A camera gimbal's head needs an accessory rail on its side, on which a carrying handle clamps: the 21.2 mm NATO type with 45° flanks. Measure from the rail's centre line and lower end. The head offers a flat seat 16 mm wide at heights from 8 to 27.3 mm, two M4 threads 4.1 mm behind the centre line at heights of 12.5 and 22 mm, and an upright tongue 4 mm wide and 1.2 mm high, 4 mm in front of it, at heights from 9 to 26 mm. The handle's clamp spans heights from -1 to 24 mm, and its 3 mm safety pin dips 1.5 mm below the rail's outer face at a height of 4.5 mm. The handle loads the rail with 32 N acting up to 186 mm behind it. Hands and bags rub on it. 200,000 are needed a year.

The section is constant, so the rail is sawn from a 6063-T6 extrusion that already has the flanks and, 3.7 mm wide, the groove for the tongue. The groove is then milled to its full width, since its play of 0.03 mm a side is finer than the 0.15 mm or so to which an extrusion is held. The rail is anodised against wear.

- Length 27 mm, which gives the clamp 23.7 mm of bearing above the broken edge of the lower end.
- Height 6 mm with a foot 14.8 mm wide, inside the 16 mm seat. This leaves 3.2 mm of flank height for the clamp.
- The load twists the rail on its seat with 32 x 0.186 = 6.0 N m. The groove, 4.06 mm wide and 1.4 mm deep, lets the tongue resist this together with the screws.
- Two countersinks of 9.2 mm sink the M4 heads, so the clamp can slide over them. With 9.5 mm between the screws they just stay apart.
- A milled cross groove, 3.2 mm wide and 1.7 mm deep, takes the safety pin with 0.1 mm of play a side.
- Sharp edges on the sawn ends and the cross groove would scratch hands and bags, so these edges are broken by 0.3 mm before the rail is anodised. The safety pin, 1.5 mm deep in its groove, still meets 1.2 mm of upright wall, and the break at the upper end stays 0.1 mm clear of the countersink.

The part in OpenSCAD (millimetres):

```openscad
// Rail, drawn in the head's coordinates: its centre line is at x = 10.5, its lower end at z = 164 and its seat at y = -20.8. +x points to the rear, and the outer face looks to -y.

$fn = 96;

// NATO accessory rail
RAIL_X = 10.5;
RAIL_Z = [164, 191];
RAIL_TOP = -26.8;
RAIL_W = 21.2;
RAIL_SCREWS = [[14.6, 176.5], [14.6, 186]];
RAIL_TONGUE = [6.5, 4, 1.2];  // place, width and height of the housing's tongue in the rail
RAIL_PIN = [4, 168.5];  // the bracket's pin in its cross groove
RAIL_SEAT = -20.8;
RAIL_GROOVE = [3.2, 1.7];
EDGE_BREAK = 0.3;  // on the sawn ends and the cross groove, where hands and bags rub

half = RAIL_W / 2;
eps = 0.01;

// The points of a symmetric outline from those of its right half.
function mirrored(points) = concat(
    points,
    [for (i = [len(points) - 1 : -1 : 0]) [-points[i][0], points[i][1]]]
);

module section(points) {
    translate([RAIL_X, 0]) polygon(mirrored(points));
}

// A convex section extruded from z0 to z1, with the edges of both ends broken.
module broken_bar(z0, z1) {
    hull() {
        translate([0, 0, z0])
            linear_extrude(z1 - z0) offset(delta = -EDGE_BREAK) children();
        translate([0, 0, z0 + EDGE_BREAK])
            linear_extrude(z1 - z0 - 2 * EDGE_BREAK) children();
    }
}

module bar() {
    // the head, its flanks running on up to the seat
    broken_bar(RAIL_Z[0], RAIL_Z[1])
        section([
            [6.4, RAIL_SEAT],
            [half, RAIL_TOP + 1.8],
            [half, RAIL_TOP + 1.2],
            [half - 1.2, RAIL_TOP]
        ]);
    // the neck
    broken_bar(RAIL_Z[0], RAIL_Z[1])
        section([[7.4, RAIL_SEAT], [7.4, RAIL_TOP + 1.8]]);
}

module tongue_section() {
    wide = RAIL_TONGUE[1] + 0.06;
    deep = RAIL_TONGUE[2] + 0.2;
    translate([RAIL_TONGUE[0] - wide / 2, RAIL_SEAT - deep])
        square([wide, deep + 1]);
}

// The groove for the tongue, flared at the sawn ends.
module tongue_groove() {
    translate([0, 0, RAIL_Z[0] - eps])
        linear_extrude(RAIL_Z[1] - RAIL_Z[0] + 2 * eps) tongue_section();
    hull() {
        translate([0, 0, RAIL_Z[0] - eps])
            linear_extrude(eps) offset(delta = EDGE_BREAK) tongue_section();
        translate([0, 0, RAIL_Z[0] + EDGE_BREAK])
            linear_extrude(eps) tongue_section();
    }
    hull() {
        translate([0, 0, RAIL_Z[1]])
            linear_extrude(eps) offset(delta = EDGE_BREAK) tongue_section();
        translate([0, 0, RAIL_Z[1] - EDGE_BREAK - eps])
            linear_extrude(eps) tongue_section();
    }
}

module crown() {
    section([[half, RAIL_SEAT], [half, RAIL_TOP + 1.2], [half - 1.2, RAIL_TOP]]);
}

// The groove with its edges broken: it widens towards each face that it crosses, and its floor falls off at both ends.
module cross_groove() {
    wide = RAIL_GROOVE[0];
    deep = RAIL_GROOVE[1];
    translate([0, 0, RAIL_PIN[1]])
        difference() {
            translate([0, 0, -wide / 2 - EDGE_BREAK])
                linear_extrude(wide + 2 * EDGE_BREAK)
                    section([
                        [half - EDGE_BREAK, RAIL_TOP + deep],
                        [half + 1, RAIL_TOP + deep + EDGE_BREAK + 1],
                        [half + 1, RAIL_TOP - eps]
                    ]);
            broken_bar(wide / 2, wide / 2 + 2) crown();
            broken_bar(-wide / 2 - 2, -wide / 2) crown();
        }
}

// A countersunk hole along +z from its mouth.
module screw_hole(d, depth, countersink) {
    r = d / 2;
    mouth = countersink / 2;
    rotate_extrude()
        polygon([
            [0, -0.5], [mouth, -0.5], [mouth, 0], [r, mouth - r],
            [r, depth], [0, depth + 0.6 * r]
        ]);
}

difference() {
    bar();
    tongue_groove();
    cross_groove();
    for (p = RAIL_SCREWS)
        translate([p[0], RAIL_TOP, p[1]])
            rotate([-90, 0, 0])
                screw_hole(d = 4.3, depth = 7, countersink = 9.2);
}
```
